The base frame of a soldering cell needs a post in each side, between the lower and the upper side rail. Both rails are 40 mm square mild-steel tube with 4 mm walls, and the clear height between them is 506 mm. The post stands centred on the rails.

Taking the post's foot as zero, a cross rail of the same tube butts against its inner face, centred at 201.5 mm. That rail carries a shelf with about 7 kg of controls. From the deck above, allow 1 kN straight down on each post. The rear face stays free. The frame stands indoors and is never opened again at these joints. We need 80 a year.

The post joins mild-steel tube at both ends and on one side, so I use the same 40 x 40 x 4 mm S235 tube and weld it in. Its faces are then flush with the rails, and no further stock size is needed.

Strength does not decide the wall: 1000 N over about 550 mm² is 1.8 MPa. Equal walls do make the welds to the rails easy to balance.

The piece is sawn square to 506 mm, the clear height. Once welded, the rails close both ends, and heated air inside would blow through the last of the seam. One 5 mm hole in the rear wall, 30 mm above the foot, lets it out. It is on the free face, away from the cross rail.

The part in CadQuery (millimetres):

```python
"""Upright."""

import cadquery as cq

TUBE = 40
TUBE_WALL = 4
TUBE_RADIUS = 6
FRAME_BOTTOM = 77
FRAME_TOP = 663
LOW_RAIL = FRAME_BOTTOM + TUBE / 2
TOP_RAIL = FRAME_TOP - TUBE / 2
UPRIGHT_LENGTH = TOP_RAIL - LOW_RAIL - TUBE


def rounded(size, radius):
    """A sketch of a square with round corners."""
    return cq.Sketch().rect(size, size).vertices().fillet(radius)


bore = (
    cq.Workplane("XY")
    .placeSketch(rounded(TUBE - 2 * TUBE_WALL, TUBE_RADIUS - TUBE_WALL))
    .extrude(UPRIGHT_LENGTH)
)
vent = cq.Workplane("XZ", origin=(0, 0, 30)).circle(5 / 2).extrude(-TUBE / 2)  # vent for welding

upright = (
    cq.Workplane("XY")
    .placeSketch(rounded(TUBE, TUBE_RADIUS))
    .extrude(UPRIGHT_LENGTH)
    .cut(bore)
    .cut(vent)
)

result = upright
```
